A drum holds 20 thin steel discs that all need the same live pole, 600 V at up to 0.5 mA. Each disc has a contact tongue; their tips line up 43.25 mm from the drum's axis, over a length of 16.3 mm. Each disc can shift 0.25 mm either way. Design the piece that brings the pole to them from the side, after the drum is closed.

- The drum's metal wall has an outer radius of 49 mm. Its opening, 12.2 x 19.7 mm with 2.3 mm corners, leads to a flat insulating seat 44.3 mm from the axis. A slot in the seat, 5.2 x 18.7 mm, lets the sponge through to the tongues.
- A conductive sponge, 17.5 x 4 x 3 mm, must be squeezed 0.7 mm by the tongues. Behind it lies a metal strip 0.5 mm thick, with the lead soldered to its back.
- The lead is 1 mm over its silicone insulation and leaves outward.
- Outside the drum 5 mm are free.

Keep at least 0.5 mm of solid insulation between live parts and the wall, and let no moisture in. 120 a year.

The depth of the sponge's pocket is the size that matters. To be squeezed 0.7 mm, the sponge's face must stand at 43.25 − 0.7 = 42.55 mm. Sponge and strip add 3.5 mm, so the strip's back lies at 46.05 mm, which is 1.75 mm behind the seat. The pocket is 1.75 mm deep, and the block's face on the seat sets the squeeze without adjustment. With the discs' play it runs from 0.45 to 0.95 mm, so every tongue keeps touching.

The block is 12 x 19.5 mm, with 0.1 mm a side in the opening for cement, which also seals it. Walls of 3.95 mm beside the pocket and 0.95 mm at its ends keep the live parts from the metal. Its 8 mm of length leave 3.3 mm outside the drum.

Behind the pocket a well, 3 mm across and 2 mm deep, takes the solder joint. A 1.3 mm bore leads the wire out, with room for potting. The potting is neutral-cure silicone: epoxy does not stick to the lead's insulation and would let moisture in along it.

PBT-GF30 insulates well and keeps its size in damp air. The shape is milled; this volume would not pay for a mould.

CAD program (FreeCAD, mm):

```python
"""Contact block. Goes in from the side once the drum is closed, and presses its sponge on all tongues at once. It is cemented in, and the live lead is potted in it.

z = 0 is the face that lies on the seat; z points out of the drum, and y runs along the drum's axis.
"""

import FreeCAD as App
import Part
from FreeCAD import Vector

BOND_PLAY = 0.05
SPONGE_SIZE = (4, 17.5)
SPONGE_R = 1
FEED_SIZE = (12, 19.5)
FEED_CORNER_R = 2.2
FEED_L = 8
FEED_POCKET = 1.75
SOLDER_WELL = (3, 2)
LEAD_BORE = 1.3
UP = Vector(0, 0, 1)


def rounded_rectangle(width, height, r):
    x, y = width / 2, height / 2
    return Part.Face(Part.Wire([
        Part.makeLine(Vector(x, r - y, 0), Vector(x, y - r, 0)),
        Part.makeCircle(r, Vector(x - r, y - r, 0), UP, 0, 90),
        Part.makeLine(Vector(x - r, y, 0), Vector(r - x, y, 0)),
        Part.makeCircle(r, Vector(r - x, y - r, 0), UP, 90, 180),
        Part.makeLine(Vector(-x, y - r, 0), Vector(-x, r - y, 0)),
        Part.makeCircle(r, Vector(r - x, r - y, 0), UP, 180, 270),
        Part.makeLine(Vector(r - x, -y, 0), Vector(x - r, -y, 0)),
        Part.makeCircle(r, Vector(x - r, r - y, 0), UP, 270, 360),
    ]))


def feed_face(grow=0):
    return rounded_rectangle(*(size + 2 * grow for size in FEED_SIZE), FEED_CORNER_R + grow)


def sponge_face(grow=0):
    return rounded_rectangle(*(size + 2 * grow for size in SPONGE_SIZE), SPONGE_R + grow)


block = feed_face().extrude(UP * FEED_L)
block = block.cut(sponge_face(BOND_PLAY).extrude(UP * FEED_POCKET))
block = block.cut(Part.makeCylinder(SOLDER_WELL[0] / 2, FEED_POCKET + SOLDER_WELL[1]))
block = block.cut(Part.makeCylinder(LEAD_BORE / 2, FEED_L))

result = block.removeSplitter()
Part.show(result)
```
